- One of two upright plates that hold a toy's gear motor on a wooden deck. A child or parent pushes the block on from the rear; it must stay on by itself.
- Datum: deck centre at mid-thickness; y to the rear, z up.
- Deck: 3 thick (±0.25), front edge y −32, with 1 mm foam on both faces from y −31.5 to 8.5. It ends at y 20. A tooth spans y 15 to 20, with an open gap from y 9 to 15.
- Two M3 motor bolts at y ±8.75, z 6.9.
- The drive axis crosses at y 0, z 27.5. A 10 mm tube on it must clear the plate; an 18 mm flange beside the plate must be caught behind it.
- Spacers and bolt length suit 3 mm thickness.
- Another plate lies below, at z −38.5. Length at most 75.
- Motor torque up to 0.147 N m, shared by two plates.
- 40,000 a year.

Holding the block without a loose fastener means that the plate needs its own catch. Birch plywood, 3 mm and laser-cut, is springy enough for one.

The plate is 63 by 42, with its top at z 21.5: 1 mm under the tube and 3 mm above the flange's lowest point. A slot from the front, 4.3 high, squeezes each foam strip by 0.35 and stops on the deck at y 20.

Below the slot, a slit frees a finger 36 long and 4 deep. Its barb bites 1.2 mm in front of the tooth, with 0.25 of play. Bending it clear strains the wood by 3 × 4 × 1.2 / (2 × 36²) = 0.56%. A 25° ramp leads it in. A heel above the tooth leaves 0.175, so the plate can't sink into the foam and off its barb.

Bolt holes are 3.2. Each hole carries 0.147 / 2 / 0.0175 = 4.2 N from the motor's torque. A small slot of 3 by 5 near the front carries nothing.

The part in FreeCAD (millimetres):

```python
"""Motor support. The origin lies under the output shaft, in the middle of the top plate, which is the brief's deck.

x runs to the rear (the brief's y), y up (the brief's z) and z through the thickness.
SUPPORT_TOP, SUPPORT_LOW and the heights named _Z count from 47.5 below the origin.
"""

import math
import FreeCAD as App
import Part
from FreeCAD import Vector

PLY = 3
TIP_R = 1
AXIS_Z = 75
SLOT_PLAY = 0.35                    # the plywood runs 0.25 thick or thin, the laser holds 0.1
TOP_Z = 46
LAP_Y = 20
TOOTH_L = 5
CATCH_L, CATCH_H, CATCH_SLIT = 36, 4, 3         # spring finger in the lower jaw of a motor support
BARB_BITE, BARB_LAND, BARB_ANGLE, BARB_PLAY = 1.2, 1.5, 25, 0.25
PAD_T = 1
PAD_SQUEEZE = 0.35
SUPPORT_L, SUPPORT_TOP, SUPPORT_R, JAW_R = 63, 69, 5, 2
SUPPORT_LOW = 27                    # jaw under the top plate
EYE_W, EYE_H, EYE_Y, EYE_Z = 3, 5, -24, 60      # small slot in a motor support
BOLT_HOLE = 3.2
MOUNT_PITCH = 17.5
MOUNT_DROP = 20.6
TOOTH_Y = LAP_Y - TOOTH_L
DECK_Z = TOP_Z + PLY / 2
BOLT_Z = AXIS_Z - MOUNT_DROP


def rounded_plate(length, height, radius, corner):
    """Plate of thickness PLY with rounded corners, from its low corner."""
    box = Part.makeBox(length, height, PLY, corner)
    return box.makeFillet(radius, [e for e in box.Edges if e.BoundBox.ZLength > PLY / 2])


mouth = PLY + 2 * (PAD_T - PAD_SQUEEZE)
jaw, heel, barb, tip = -mouth / 2, (PLY + SLOT_PLAY) / 2, BARB_BITE - PLY / 2, TOOTH_Y - BARB_PLAY
slope = math.tan(math.radians(BARB_ANGLE))

support = rounded_plate(SUPPORT_L, SUPPORT_TOP - SUPPORT_LOW, SUPPORT_R,
                        Vector(-SUPPORT_L / 2, SUPPORT_LOW - DECK_Z, 0))

# The mouth slides over the top plate and squeezes its pads
mouth_x = LAP_Y - SUPPORT_L
slit_r = CATCH_SLIT / 2
slit_x = tip - CATCH_L
slit_top = jaw - CATCH_H
slit_mid = slit_top - slit_r
slit_low = slit_top - CATCH_SLIT
bend = slit_r * math.sqrt(0.5)

# The catch stops the block sliding back. 10 N bend it over the tooth; with the body sides off it is pulled down to let go
catch = Part.makePolygon([
    Vector(mouth_x, jaw, 0),
    Vector(tip - BARB_LAND - (barb - jaw) / slope, jaw, 0),
    Vector(tip - BARB_LAND, barb, 0),
    Vector(tip, barb, 0),
    Vector(tip, slit_top, 0),
    Vector(slit_x + slit_r, slit_top, 0),
])
slit_end = Part.Arc(Vector(slit_x + slit_r, slit_top, 0),
                    Vector(slit_x, slit_mid, 0),
                    Vector(slit_x + slit_r, slit_low, 0)).toShape()
slit_floor = Part.makeLine(Vector(slit_x + slit_r, slit_low, 0), Vector(LAP_Y - slit_r, slit_low, 0))
slit_corner = Part.Arc(Vector(LAP_Y - slit_r, slit_low, 0),
                       Vector(LAP_Y - slit_r + bend, slit_mid - bend, 0),
                       Vector(LAP_Y, slit_mid, 0)).toShape()

# A heel over the tooth keeps the block from sinking into the pads and off its catch
upper_jaw = Part.makePolygon([
    Vector(LAP_Y, slit_mid, 0),
    Vector(LAP_Y, heel, 0),
    Vector(TOOTH_Y, heel, 0),
    Vector(TOOTH_Y + (jaw + heel) / slope, -jaw, 0),
    Vector(mouth_x, -jaw, 0),
    Vector(mouth_x, jaw, 0),
])
opening = Part.Wire(catch.Edges + [slit_end, slit_floor, slit_corner] + upper_jaw.Edges)
support = support.cut(Part.Face(opening).extrude(Vector(0, 0, PLY)))

lips = [e for e in support.Edges
        if e.BoundBox.ZLength > PLY / 2
        and abs(e.CenterOfMass.x + SUPPORT_L / 2) < 0.01
        and abs(e.CenterOfMass.y) < PLY]
support = support.makeFillet(JAW_R, lips)

for x in (-MOUNT_PITCH / 2, MOUNT_PITCH / 2):
    support = support.cut(Part.makeCylinder(BOLT_HOLE / 2, PLY, Vector(x, BOLT_Z - DECK_Z, 0)))
eye = rounded_plate(EYE_W, EYE_H, TIP_R, Vector(EYE_Y - EYE_W / 2, EYE_Z - DECK_Z - EYE_H / 2, 0))
support = support.cut(eye)

result = support
Part.show(result)
```
